The gearbox of a hand-cranked sausage stuffer sits between two pairs of upright rods. This plate closes its left side and passes the piston's reaction from the gear housing into the rods.

Datum: midway between the rods, at the housing's mid-height.
- Rods: 9 mm diameter, 50 mm to front and rear, outside the plate and permanently joined to it.
- Housing: two M8 bolts, 22 mm to the front, 48 mm up and down.
- Sheet covers: four M3 screws, 40 mm to front and rear, 48 mm up and down. The covers reach from 58 mm below the datum to 59 mm above.
- No shaft passes through this side.
- Worst load: 2,250 N vertically, shared by the two bolts.
- Visible, and wiped down daily with detergent.
- 3,000 a year.

Each bolt brings 1,125 N. In 2.5 mm sheet the bearing stress is 1,125/(8 × 2.5) = 56 MPa, which 304 stainless carries easily. It also welds to the rods and stands washing.

The plate is flat and laser cut; nothing in the task needs a fold. It is 117 mm high, to cover the full height of the sheet covers, and 104 mm wide. That takes it 2 mm past each rod's centre line, where the weld runs.

The holes are clearance only: 8.5 mm for the M8 bolts and 3.6 mm for the M3 screws. The play lets the welded frame find the housing's tapped holes. The corners are rounded to 4 mm, since hands pass them when the machine is wiped.

The model, in CadQuery:

```python
"""Left plate, drawn flat about the brief's datum: x to the rear, y up, z inward to the housing."""

import cadquery as cq

PLATE_T = 2.5
ROD_Y = 50
M8_CLEAR = 8.5
SIDE_L = 2 * ROD_Y + 4  # the plate laps the rods
AXIS_Y = -14  # of the piston, ahead of the datum
BOX_Z = 446
BOX_TOP = 563
SEAT_Z, BOLT_Y, BOLT_Z = 504, -8, 48  # the datum's height above the bench; the bolts stand ahead of the piston's axis
SCREW_Y = 40
SCREW_Z = 48
SCREW_CLEAR = 3.6

plate = (
    cq.Workplane("XY", origin=(0, (BOX_Z + BOX_TOP) / 2 - SEAT_Z, 0))
    .rect(SIDE_L, BOX_TOP - BOX_Z)
    .extrude(PLATE_T)
    .edges("|Z")
    .fillet(4)
    .faces(">Z")
    .workplane(origin=(0, 0, PLATE_T))
    .pushPoints([(AXIS_Y + BOLT_Y, -BOLT_Z), (AXIS_Y + BOLT_Y, BOLT_Z)])
    .hole(M8_CLEAR)
    .rarray(2 * SCREW_Y, 2 * SCREW_Z, 2, 2)
    .hole(SCREW_CLEAR)
)

result = plate
```
